This part turns with the pan motor of a small camera gimbal and carries the upright arm that holds everything else. Datum: the motor's axis and its flat end face; x points to the arm.

- Motor end face: four M2 threads, 3.1 mm deep, on a 12 mm circle, at 0°, 90°, 180° and 270° from x. The motor is 35 mm in diameter.
- Arm: 4 mm thick, standing on the side away from the motor between x = 32.5 and 36.5. Its end has two M2.5 threads at x = 34.5, y = ±7.5.
- Ten wires, about 1 mm each, come round the arm's foot on the motor's side. They must cross to the other side before the motor's rim, then enter its 4.5 mm shaft bore without chafing.
- A hard landing bends the part out of its plane with 0.6 N·m at the arm.
- It flies, so every gram counts.
- 2,000 a year.

Everything bolts to two flat faces, so I mill a 2 mm plate in 6061-T6, then tumble and anodise it. It is 24.5 mm wide with a round end over the motor, and runs to x = 36.5, flush with the arm's back.

The wires decide the openings. Two slots, 7 mm wide, run from x = 12.5 to 30.5 on either side of a 5 mm middle rib. The wires pass up through a slot outside the motor's 17.5 mm radius and then drop into a 5 mm centre hole. That hole has a 0.4 mm chamfer where they bend over it, and the slots' upper edges are broken by 0.25 mm. The lower edges, round the outline and the slots, are broken by 0.25 mm too: the wires bend round them at the plate's end and at the slots' outer ends, and tumbling alone could leave them sharp enough to chafe.

The slots leave 10.5 mm of width. At 2 mm thick and with its edges broken, that section has a modulus of 6.7 mm³, so the landing's 600 N·mm gives 90 MPa, about a third of yield. Clearance holes of 2.2 and 2.7 mm take the M2 and M2.5 screws.

The part in CadQuery (millimetres):

```python
"""Yaw link."""

import cadquery as cq

M2_CLEAR = 2.2
M2_5_CLEAR = 2.7
DISC_PCD = 12  # circle of the four screws into the motor
CAP_HOLES = [(DISC_PCD / 2, 0), (0, DISC_PCD / 2), (-DISC_PCD / 2, 0), (0, -DISC_PCD / 2)]
LINK_T = 2
LINK_W = 24.5  # the plate's width and its round end's diameter
WIRE_HOLE = 5
WIRE_EDGE = 0.4  # chamfer on the side where the wires bend into it
CORNER_PITCH = 15  # between the two screws into the arm
EDGE_BREAK = 0.25  # chamfer round the outline and slots, on both faces: the wires bend round them
YAW_LINK_L = 36.5
YAW_SLOT = (12.5, 30.5, 6)  # from, to, off the middle
SLOT_W = 7
ARM_T = 4


def corner_holes(x):
    return [(x, -CORNER_PITCH / 2), (x, CORNER_PITCH / 2)]


start, end, off = YAW_SLOT
link = (
    cq.Workplane("XY")
    .moveTo(0, -LINK_W / 2)
    .lineTo(YAW_LINK_L, -LINK_W / 2)
    .lineTo(YAW_LINK_L, LINK_W / 2)
    .lineTo(0, LINK_W / 2)
    .threePointArc((-LINK_W / 2, 0), (0, -LINK_W / 2))
    .close()
    .pushPoints([((start + end) / 2, side * off) for side in (-1, 1)])
    .slot2D(end - start, SLOT_W)
    .extrude(LINK_T)
    .faces("|Z")
    .edges()
    .chamfer(EDGE_BREAK)
)
link = (
    link.faces(">Z")
    .workplane(origin=(0, 0, LINK_T))
    .cskHole(WIRE_HOLE, WIRE_HOLE + 2 * WIRE_EDGE, 90)
    .pushPoints(CAP_HOLES)
    .hole(M2_CLEAR)
    .pushPoints(corner_holes(YAW_LINK_L - ARM_T / 2))
    .hole(M2_5_CLEAR)
)

result = link
```
